The last gear of a floor robot's wheel drive turns the steel axle, which is 5 mm thick and knurled where the gear sits. It rests against the axle's collar, the datum, and another gear turns 4.7 mm from there. The 12-tooth acetal pinion that drives it is module 0.6, 20°, shifted by +0.35, with its axis 17.7 mm away and teeth along the whole of that room; the ratio is 3.92. The case leaves a radius of 15 mm. The gear passes 0.18 N·m at 83 rpm and 0.7 N·m when the wheel stalls, in both directions, greased. 100,000 are needed a year, two for each robot.

At a stall the teeth see 0.7 / 0.0141 = 50 N. The ratio and centre distance call for 47 teeth shifted by −0.35, with a tip radius of 14.5, which clears the case by 0.5.

The face is 4.1 mm wide and keeps 0.6 from the neighbouring gear. A tooth is 1.08 mm thick at its root, so 50 N at one tip gives 6 × 50 × 1.35 / (4.1 × 1.08²) = 85 MPa. Plain acetal would yield; glass-filled PA6 holds it, even with moisture in it. The glass is harder on the pinion, which slow running and grease keep in bounds.

The bore is 4.95 mm, pressed over the knurl, which bites and carries the torque. A solid hub 10 mm across surrounds it, and the web outside is dished to 2.5 mm. The gear is moulded, gated on the hub.

The part in build123d (millimetres):

```python
"""Output gear. It rests against the axle's collar at z = 4.1; its face on z = 0 looks towards the neighbouring gear."""

from math import acos, cos, degrees, pi, radians, sin, tan
from build123d import *

PRESS = 0.05
MODULE = 0.6
GEAR_TEETH = 47
SHIFT = 0.35
BACKLASH = 0.1
ARM_FLOOR = 16.9
GEAR_FACE = 3.5
GEAR_STEP = 4.5
FIRST_GEAR_Z = 2.5
AXLE_D = 5


def polar(r, angle, centre=(0, 0)):
    return centre[0] + r * cos(radians(angle)), centre[1] + r * sin(radians(angle))


def polygon(points):
    return Face(Wire.make_polygon(points))


def seats(points, d, mouth, floor):
    """Bores along z with a lead-in at their mouth."""
    lead = 0.3 if floor > mouth else -0.3
    turned([(0, mouth), (d / 2 + abs(lead), mouth), (d / 2, mouth + lead), (d / 2, floor), (0, floor)], points, mode=Mode.SUBTRACT)


def ring(profile, at=(0, 0), arc=(0, 360)):
    """The profile of (radius, z) points revolved about an upright axis."""
    return Pos(*at) * Rot(0, 0, arc[0]) * Solid.revolve(Plane.XZ * polygon(profile), arc[1] - arc[0], Axis.Z)


def turned(profile, points=((0, 0),), arc=(0, 360), mode=Mode.ADD):
    add([ring(profile, at, arc) for at in points], mode=mode)


def gear_sketch(teeth, shift=0.0):
    """Involute teeth of 20 degrees, the first one on +x."""
    pitch_r = MODULE * teeth / 2
    base, tip, root = pitch_r * cos(radians(20)), pitch_r + MODULE * (1 + shift), pitch_r - MODULE * (1.25 - shift)
    involute = lambda r: tan(acos(base / r)) - acos(base / r)
    half = lambda r: degrees((MODULE * (pi / 2 + 2 * shift * tan(radians(20))) - BACKLASH / 2) / (2 * pitch_r) + involute(pitch_r) - involute(max(r, base)))
    edges, radii = [], (root, pitch_r, tip)
    for a in (360 * k / teeth for k in range(teeth)):
        edges.append(Edge.make_three_point_arc(*[polar(r, a - half(r)) for r in radii]))
        edges.append(Edge.make_line(polar(tip, a - half(tip)), polar(tip, a + half(tip))))
        edges.append(Edge.make_three_point_arc(*[polar(r, a + half(r)) for r in radii[::-1]]))
        edges.append(Edge.make_line(polar(root, a + half(root)), polar(root, a + 360 / teeth - half(root))))
    return Face(Wire(edges))


def toothed(teeth, shift, start, end):
    extrude(Pos(0, 0, start) * gear_sketch(teeth, shift), end - start, dir=(0, 0, 1))


def dish(teeth, hub_d, z0, z1):
    """Thins a gear's web from both sides."""
    inner, outer = hub_d / 2, MODULE * (teeth / 2 - 1.6) - 1.7
    for face, way in ((z0, 1), (z1, -1)):
        turned([(inner, face), (outer, face), (outer - 0.2, face + way * 0.8), (inner + 0.2, face + way * 0.8)], mode=Mode.SUBTRACT)


OUTPUT_Z, COLLAR_Z = FIRST_GEAR_Z + GEAR_STEP + GEAR_FACE + 0.6, ARM_FLOOR - 1.7

with BuildPart() as gear:
    toothed(GEAR_TEETH, -SHIFT, 0, COLLAR_Z - OUTPUT_Z)
    dish(GEAR_TEETH, 10, 0, COLLAR_Z - OUTPUT_Z)
    seats([(0, 0)], AXLE_D - PRESS, COLLAR_Z - OUTPUT_Z, 0)

result = gear.part
```
